- Purpose: stops spray and dust from entering round a battery socket in the floor of a drone's electronics tub.
- Datum: the circuit board's underside, which the seal touches.
- Socket: hangs from the board through the seal. Its body is 26 x 13 mm, with two corners at one short end chamfered by 3.25 mm.
- Collar: rises round the socket from the tub's floor. Its flat top is 1.4 mm below the board. The wall runs from 0.3 to 3 mm outside the socket's outline, with a 0.5 mm chamfer at its inner edge.
- The board is held by four M3 screws and must not be bent by the seal.
- It is fitted before the board goes in, and must stay on the socket meanwhile.
- 200 a year.

A soft gasket in a fixed gap needs enough squeeze to seal and little enough force to leave the board flat. Closed-cell foam does both. At 2 mm thick it is pressed to 1.4 mm, a squeeze of 30 %. Solid rubber would push much harder at that squeeze.

The outer edge follows the collar's, 32 x 19 mm with the same two chamfered corners, so the whole top of the wall is used. About 2.2 mm of flat land remains beside the collar's chamfer.

The opening is 0.5 mm smaller than the socket all round, 25 x 12 mm. One of the socket's own size has no grip: cut a few tenths wide, the seal can drop off while the board is lowered. The smaller one stretches over the body, clings to it, and closes the 0.3 mm way in beside it. The stretch moves the outer edge out by up to 0.5 mm, past the collar, where nothing is in its way. The chamfers allow it on in one direction only.

It is laser cut from sheet, which needs no die for 200 a year.

CAD program (CadQuery, mm):

```python
"""Socket seal, not yet pressed. z = 0 is the face on the collar; the board's underside is at z = 2."""

import cadquery as cq

QS8 = (26, 13, 24)
TUB_COLLAR_WALL = 3
SEAL_T = 2
SEAL_GRIP = 0.5  # the opening is this much smaller than the socket all round, so that the foam clings to it


def keyed(width, height):
    """The section of the battery socket: two chamfers at one short end key it."""
    x, y, c = width / 2, height / 2, height / 4
    return (
        cq.Workplane("XY")
        .polyline([(-x, -y), (x - c, -y), (x, c - y), (x, y - c), (x - c, y), (-x, y)])
        .close()
    )


def round_pack_socket(gap):
    """The outline of a pack's socket, grown by gap."""
    return keyed(*QS8[:2]).offset2D(gap, "intersection")


opening = keyed(QS8[0] - 2 * SEAL_GRIP, QS8[1] - 2 * SEAL_GRIP).extrude(SEAL_T)
seal = round_pack_socket(TUB_COLLAR_WALL).extrude(SEAL_T).cut(opening)

result = seal
```
